The base carries a panel meter's movement, dial and window. Datum: the needle's axis at the panel's face, z forward, mm.

- Panel: slot 62 x 25 centred on the axis. Four studs on a 72 x 52 pattern, centred 22.5 above the axis: hexagon 7 across flats from z 1.1 to 2, shoulder 5 from 0 to 1.1.
- Movement: put in from the front, seated at z 1.5, with 2.4 holes at x ±17. Its 19 mm ring reaches z -12.5, other parts z -19.7. A thin insulated lead must pass the ring.
- Rear cap: seats at z -24, 2.4 holes at x ±17. Its 19 mm lip enters the barrel to z -23.
- Dial: 89.4 x 65.4, centred 22.5 above the axis, back at z 2, 2.4 holes at x ±26. A mirror behind it reaches z 1.7.
- Window cover: inside 93.2 x 69.2, centred 22.5 above the axis, free up to z 8.7; catch openings 10.6 wide at x ±28, top and bottom, z 1.95 to 4.25.
- Needle: 52.5 long, swings ±52° at z 3.3.
- Screws for movement, cap and dial: tapping, 2.2 x 6.5.

Indoors, 5 to 40 °C. 2,000 a year.

A shallow tray with a barrel behind it holds all these parts in one piece, and injection moulding in ABS gives its bosses and catches at once. The floor is 1.5 mm, and the walls thin from that to about 1.3 mm at the rim.

- The tray is 92.8 x 68.8 mm, 0.2 mm inside the cover at each side. Four lugs stand out 0.6 mm, so they catch by 0.4 mm; sloped fronts let the cover snap on.
- The barrel is 23.4 mm across and clears the panel slot by 0.8 mm each side. Its bore narrows rearward with 1° of draft and still leaves 0.45 mm round the ring's rear end.
- A channel 0.5 mm deep takes the lead past the ring and leaves 1 mm of wall.
- Long bosses at ±17 take screws from both ends. Two core pins meet in the middle at 1.5 mm, so each hole widens towards its mouth.
- Hexagon pockets, 0.1 mm over size, keep the studs from turning.

CAD program (CadQuery, mm):

```python
"""Meter base."""

import math

import cadquery as cq

DRAFT, LOW_DRAFT = 1, 0.6
ROOT_R = 0.35
METER_Y = 22.5
BASE_W, BASE_H, BASE_D, BASE_T, DIAL_Z = 92.8, 68.8, 8.5, 1.5, 2
LUG_X, LUG_W, LUG_H, LUG_OUT = 28, 10, 2.2, 0.6
BARREL_R = 11.7
BARREL_L = 24
CHANNEL_R, CHANNEL_DEPTH, CHANNEL_ANGLE = 1.5, 0.5, -30  # takes the plus lead past the flux ring
STUDS = [(x * 36, METER_Y + y * 26) for x in (-1, 1) for y in (-1, 1)]
STUD_L, STUD_FLATS, SHOULDER_D, SHOULDER_L, STUD_PLAY = 8, 7, 5, 1.1, 0.1
EAR_X = 17
DIAL_SCREW_X = 26
BOSS_D = 5
BOSS_L = 5.5
PILOT_D = 1.7
PILOT_WAIST = 1.5


def make_meter_stud(play=0):
    """The hexagon keys it in the base; the shoulder bears on the front plate, so that the nut doesn't load the plastic."""
    corners = (STUD_FLATS + play) / math.cos(math.pi / 6)
    stud = cq.Workplane("XY", origin=(0, 0, SHOULDER_L)).polygon(6, corners).extrude(DIAL_Z - SHOULDER_L)
    shoulder = cq.Workplane("XY").circle((SHOULDER_D + play) / 2).extrude(SHOULDER_L)
    thread = cq.Workplane("XY").circle(3 / 2).extrude(-STUD_L)
    return stud.union(shoulder).union(thread)


rim = cq.Sketch().rect(BASE_W, BASE_H).vertices().fillet(0.8).reset()
rim_plane = cq.Workplane("XY", origin=(0, METER_Y, DIAL_Z))
base = rim_plane.placeSketch(rim).extrude(BASE_D - DIAL_Z, taper=DRAFT)
base = base.union(
    cq.Workplane("XY", origin=(0, METER_Y, DIAL_Z)).placeSketch(rim).extrude(-DIAL_Z, taper=DRAFT)
)
pocket = (
    cq.Workplane("XY", origin=(0, METER_Y, BASE_T))
    .placeSketch(cq.Sketch().rect(BASE_W - 2 * BASE_T, BASE_H - 2 * BASE_T).vertices().fillet(0.5).reset())
    .extrude(BASE_D, taper=-DRAFT)
    .faces("<Z")
    .edges()
    .fillet(ROOT_R)
)
base = base.cut(pocket)

base = base.union(cq.Workplane("XY").circle(BARREL_R).extrude(-BARREL_L, taper=DRAFT))
base = base.union(cq.Workplane("XY").rect(2 * EAR_X, BASE_T).extrude(-BARREL_L, taper=LOW_DRAFT))
for x, length in ((EAR_X, BARREL_L), (DIAL_SCREW_X, BOSS_L)):  # the long bosses take the movement in front and the cap behind
    base = base.union(
        cq.Workplane("XY").pushPoints([(-x, 0), (x, 0)]).circle(BOSS_D / 2).extrude(-length, taper=LOW_DRAFT)
    )

bore = cq.Workplane("XY", origin=(0, 0, BASE_T)).circle(BARREL_R - BASE_T).extrude(-BARREL_L - BASE_T, taper=DRAFT)
channel = (
    cq.Workplane("XY", origin=(0, 0, BASE_T))
    .polarArray(BARREL_R - BASE_T + CHANNEL_DEPTH - CHANNEL_R, CHANNEL_ANGLE, 360, 1)
    .circle(CHANNEL_R)
    .extrude(-BARREL_L - BASE_T, taper=DRAFT)
)
base = base.cut(bore).cut(channel)

# seats of the dial
dial_screws = [(-DIAL_SCREW_X, 0), (DIAL_SCREW_X, 0)]
seats = cq.Workplane("XY", origin=(0, 0, BASE_T))
base = base.union(seats.pushPoints(STUDS).circle(5.5).extrude(DIAL_Z - BASE_T))
base = base.union(
    cq.Workplane("XY", origin=(0, 0, BASE_T)).pushPoints(dial_screws).circle(4).extrude(DIAL_Z - BASE_T)
)

# two core pins meet at the waist
pilots = (
    cq.Workplane("XY", origin=(0, 0, -BARREL_L / 2))
    .pushPoints([(-EAR_X, 0), (EAR_X, 0)])
    .circle(PILOT_WAIST / 2)
    .extrude(BARREL_L, both=True, taper=-LOW_DRAFT)
)
base = base.cut(pilots)
base = base.cut(
    cq.Workplane("XY", origin=(0, 0, DIAL_Z))
    .pushPoints(dial_screws)
    .circle(PILOT_D / 2)
    .extrude(-(DIAL_Z + BOSS_L - 1))
)
for x, y in STUDS:
    base = base.cut(make_meter_stud(STUD_PLAY).translate((x, y, 0)))

edge = BASE_H / 2  # snap lugs with their lead-in
lugs = (
    cq.Workplane("YZ", origin=(LUG_X, METER_Y, DIAL_Z))
    .polyline([(edge - 0.2, 0), (edge + LUG_OUT, 0), (edge + LUG_OUT, 0.5), (edge - 0.2, LUG_H)])
    .close()
    .extrude(LUG_W / 2, both=True)
    .mirror("YZ", (0, 0, 0), union=True)
    .mirror("XZ", (0, METER_Y, 0), union=True)
)
result = base.union(lugs)
```
